- A battery drawer is a folded tray of 3 mm sheet. Its front stands much higher than its sides and carries the handle and latch. This part keeps the front upright.
- Measured from the floor, and inward from the front's inner face: side walls end at 203 mm, the front at 345 mm.
- Handle at 267 mm, latch at 352 mm; the latch draws the drawer in by its last 4 mm. It sits on an ear of the front that rises to 369 mm, 11 mm outside one side wall.
- A hard pull of 300 N can act at either.
- The front is 256 mm wide above the side walls, flush with their outer faces, and 242 mm wide below.
- Front and side walls are folded up from the tray's bottom; the front's bend ends at 91 mm. The corners are open: the side walls start 6 mm behind the front and aren't joined to it.
- The battery, up to 293 mm high, is lowered in from above and starts 24 mm behind the front; its flanks are 9 mm inside the side walls.
- One on each side wall, 80 a year, indoors.

Left alone, the front is a 3 mm sheet that stands free from its bend upward, because the corners are open. A pull of 300 N at the latch, 261 mm above the bend, would bend it by 300 × 261³/(3 × 210,000 × 545) = 15.5 mm, even before the handle's cut-out weakens it. That is nearly four times the latch's 4 mm draw.

A flat triangle in the plane of each side wall takes the pull as tension and compression along its edges. It is laser-cut from the same 3 mm S235 and needs no fold. It runs 145 mm back from the front, across the open corner and along the side wall, and up the full 142 mm of the front, and is welded on both edges.

Standing on the wall's edge, it stays 9 mm clear of the battery. The tips are cut blunt, 8 and 10 mm, because a sharp point would burn away in the weld.

The part in build123d (millimetres):

```python
"""Tray gusset. Stands on a side of the tray and takes the pull of handle and latch

X runs inward, with the front's inner face at -435; Y is the height above the floor.
"""

from build123d import *

HALF_W = 440
SKIN = 2
TRAY_T = 3
TRAY_SIDE_Z = 203
TRAY_FRONT_Z = 345


def outline(plane, points, radius=0):
    with BuildSketch(plane) as sketch:
        turn = sum(a[0] * b[1] - a[1] * b[0] for a, b in zip(points, points[1:] + points[:1]))
        Polygon(*(points if turn > 0 else points[::-1]), align=None)
        if radius:
            fillet(sketch.vertices(), radius)
    return sketch.sketch


front = SKIN + TRAY_T - HALF_W
with BuildPart() as gusset:
    extrude(outline(Plane.XY, [(front, TRAY_SIDE_Z), (front + 145, TRAY_SIDE_Z), (front + 145, TRAY_SIDE_Z + 8), (front + 10, TRAY_FRONT_Z), (front, TRAY_FRONT_Z)]), TRAY_T)

result = gusset.part
```
